A drone's arm folds straight down at a joint. This is the fixed half, on the end of the inner tube; 600 a year, used outdoors. Distances run back from the joint face and up from the tube's axis.
- Tube: 50 mm outside, ending 2 mm back, with 4.3 mm holes through both sides at 28 and 58 mm.
- Hinge: 8 mm cross pin in the plane of the joint face, 39.1 mm below the axis. The moving half's eye is 10 mm in radius and 18 mm wide over its bushes.
- In flight, 301 N m presses the upper faces together and puts about 5 kN on the pin.
- At 90° the halves must stop each other, on a 45° plane through the pin.
- Latch lever: turns on a 5 mm pin 12 mm back and 41 mm up. Its cheeks are 14.4 mm apart and its plate lies 9 mm from the pivot. It pulls outward with 1,400 N, and must stop when upright.

Everything here hangs on one true joint face, so bore and face are cut in one set-up. The blank is extruded 6061-T6 with its ribs already on it; the rest is milled.

- **Grip.** The sleeve is 80 mm long and bored 50.2 mm. A slit and one M5 pinch screw close it on the tube, and two M4 cross bolts use the tube's holes.
- **Hinge.** Two ears of 7.9 mm stand 18.2 mm apart, giving the eye 0.2 mm of play. At 5 kN they bear about 40 MPa on the pin.
- **Stop.** Behind the ears the 34 mm wide lug has a 45° face, 18 to 24 mm from the pin, where the folded half lands over the full width.
- **Lever lug.** It is 14 mm wide, to fit between the cheeks, and 15 mm long. The 1,400 N acts 12 mm above the rib, which gives about 32 MPa. Its back stands 9 mm behind the pivot, so the lever's plate meets it when upright.

The part in FreeCAD (millimetres):

```python
"""Inner sleeve."""

import math
import FreeCAD as App
import Part
from FreeCAD import Vector

CLEAR = {3: 3.4, 4: 4.5, 5: 5.5, 6: 6.6, 8: 9}
LEAD_IN = 0.5
PRESS = 0.03  # a dowel's hole is reamed this much under size
TUBE_D = 50
TUBE_PLAY = 0.2  # a closed bore over the size of its drawn tube
CROSS_HOLE = 4.3
SLEEVE_D, SLEEVE_BORE, SLEEVE_PAD, SPINE_Z = 56, TUBE_D + TUBE_PLAY, (62, 12), 29
INNER_SLEEVE_L = 80
TOP_RIB_W, LOW_RIB_W = 14, 34
CROSS_BOLT_X = (28, 58)
PINCH_X, PINCH_Z, PINCH_LUG = (-70, 55), -37, (18, -45)
SLIT_W, SLIT_SAW, SLIT_Z = 1.5, 80, -62
EAR_R = 10
CLEVIS_GAP = 18.2
HINGE_Z = -(SPINE_Z + EAR_R + 0.1)
HINGE_PIN_D = 8
FOLD_STOP, STOP_BACK, CLEVIS_CORNER = (13, 17), (20, 28), 4.2  # two mitred faces stop the folded arm: from and to, along and below the pin; x of each lug's back
LEVER_PIVOT = (-12, 41)
LATCH_PIN_D = 5
LEVER_Z = 50
DOWN = Vector(0, 0, -1)
LEFT = Vector(0, 1, 0)
RIGHT = Vector(0, -1, 0)


def outline(*corners):
    """A face from corners (x, y) or (x, y, radius)."""
    points = [Vector(c[0], c[1], 0) for c in corners]
    bends = []
    for k, corner in enumerate(corners):
        p = points[k]
        if len(corner) == 2:
            bends.append((p,))
            continue
        radius = corner[2]
        u = (points[k - 1] - p).normalize()
        v = (points[(k + 1) % len(points)] - p).normalize()
        half = u.getAngle(v) / 2
        reach = radius / math.tan(half)
        middle = p + (u + v).normalize() * (radius / math.sin(half) - radius)
        bends.append((p + u * reach, middle, p + v * reach))
    edges = []
    for k, bend in enumerate(bends):
        if len(bend) == 3:
            edges.append(Part.Arc(*bend).toShape())
        start, end = bend[-1], bends[(k + 1) % len(bends)][0]
        if start.distanceToPoint(end) > 1e-6:
            edges.append(Part.LineSegment(start, end).toShape())
    return Part.Face(Part.Wire(edges))


def drill(d, depth, along, *places):
    return [Part.makeCylinder(d / 2, depth, Vector(*at), along) for at in places]


def block(x, y, z):
    """A box between two values on each axis; one number is a centred width."""
    spans = [sorted(v) if isinstance(v, tuple) else (-v / 2, v / 2) for v in (x, y, z)]
    return Part.makeBox(*[b - a for a, b in spans], Vector(*[a for a, b in spans]))


def rib(width, *corners):
    """A plate from corners (x, z), centred on y = 0."""
    face = outline(*corners).rotated(Vector(0, 0, 0), Vector(1, 0, 0), 90)
    return face.translated(Vector(0, -width / 2, 0)).extrude(Vector(0, width, 0))


# The sleeve's outside between its lugs, its ribs milled down to SPINE_Z. The blank's ribs are taller: this half's lugs, cut from them, reach 47 up and 56.1 down.
length = INNER_SLEEVE_L
barrel = Part.makeCylinder(SLEEVE_D / 2, length, Vector(0, 0, 0), Vector(-1, 0, 0))
pad = block((-length, 0), *SLEEVE_PAD)
pad = pad.makeFillet(2, [e for e in pad.Edges if e.BoundBox.XLength > length / 2])
top_rib = block((-length, 0), TOP_RIB_W, (0, SPINE_Z))
low_rib = block((-length, 0), LOW_RIB_W, (-SPINE_Z, 0))

(px, pz), back = LEVER_PIVOT, LEVER_PIVOT[0] - (LEVER_Z - LEVER_PIVOT[1])
lever_lug = rib(TOP_RIB_W, (back - 5, SPINE_Z - 1), (back - 5, SPINE_Z), (back, SPINE_Z, 4.2), (back, pz - 3), (px - 5, pz + 6, 4), (px + 6, pz + 6, 5),
                (px + 6, SPINE_Z, 4.2), (px + 11, SPINE_Z), (px + 11, SPINE_Z - 1))  # the lever's lug; its back stops the open lever

# The lug under the sleeve: a round eye, and behind it the face that meets the other sleeve's when the arm hangs.
low, (tip, root) = HINGE_Z - FOLD_STOP[1], STOP_BACK
hinge_lug = rib(LOW_RIB_W, (0, 1 - SPINE_Z), (0, HINGE_Z + EAR_R), (EAR_R, HINGE_Z + EAR_R, EAR_R), (EAR_R, HINGE_Z - EAR_R, EAR_R),
                (-EAR_R, HINGE_Z - EAR_R, 5.2), (-FOLD_STOP[1], low), (-tip, low, 2), (-root, -SPINE_Z, 6),
                (-root - 7, -SPINE_Z), (-root - 7, 1 - SPINE_Z))

pinch_x, half = PINCH_X[0], PINCH_LUG[0] / 2
pinch_lug = block((pinch_x - half, pinch_x + half), LOW_RIB_W, (PINCH_LUG[1], -SPINE_Z))

sleeve = barrel.multiFuse([pad, top_rib, low_rib, lever_lug, hinge_lug, pinch_lug]).removeSplitter()

# Room for the other sleeve's eye, as far as the stop faces.
end = FOLD_STOP[0]
gap = outline((-end, -CLEVIS_GAP / 2, CLEVIS_CORNER), (end, -CLEVIS_GAP / 2), (end, CLEVIS_GAP / 2), (-end, CLEVIS_GAP / 2, CLEVIS_CORNER))
hinge_gap = gap.translated(Vector(0, 0, -SPINE_Z)).extrude(DOWN * (FOLD_STOP[1] - HINGE_Z - SPINE_Z))
sleeve = sleeve.cut(hinge_gap)

# Bore, slit, pinch screw and cross bolts.
bore = Part.makeCylinder(SLEEVE_BORE / 2, length, Vector(0, 0, 0), Vector(-1, 0, 0))
sleeve = sleeve.cut(bore)
lead_in = Part.makeCone(SLEEVE_BORE / 2 + LEAD_IN, SLEEVE_BORE / 2, LEAD_IN, Vector(-length, 0, 0), Vector(1, 0, 0))
sleeve = sleeve.cut(lead_in)
run_out, saw_r = pinch_x + 5, SLIT_SAW / 2
slit = rib(SLIT_W, (run_out + saw_r, SLIT_Z - saw_r, saw_r), (run_out + saw_r, SLIT_Z + saw_r, saw_r),
           (-length - 50, SLIT_Z + saw_r), (-length - 50, SLIT_Z - saw_r))
sleeve = sleeve.cut(slit)

holes = drill(CLEAR[5], LOW_RIB_W / 2, LEFT, (pinch_x, 0, PINCH_Z))
holes += drill(5, LOW_RIB_W / 2, RIGHT, (pinch_x, 0, PINCH_Z))
holes += drill(CROSS_HOLE, SLEEVE_PAD[0] / 2, LEFT, *[(-x, 0, 0) for x in CROSS_BOLT_X])
holes += drill(4, SLEEVE_PAD[0] / 2, RIGHT, *[(-x, 0, 0) for x in CROSS_BOLT_X])
holes += drill(HINGE_PIN_D, LOW_RIB_W, LEFT, (0, -LOW_RIB_W / 2, HINGE_Z))
holes += drill(LATCH_PIN_D - PRESS, TOP_RIB_W, LEFT, (px, -TOP_RIB_W / 2, pz))
for hole in holes:
    sleeve = sleeve.cut(hole)

result = sleeve.removeSplitter()
Part.show(result)
```
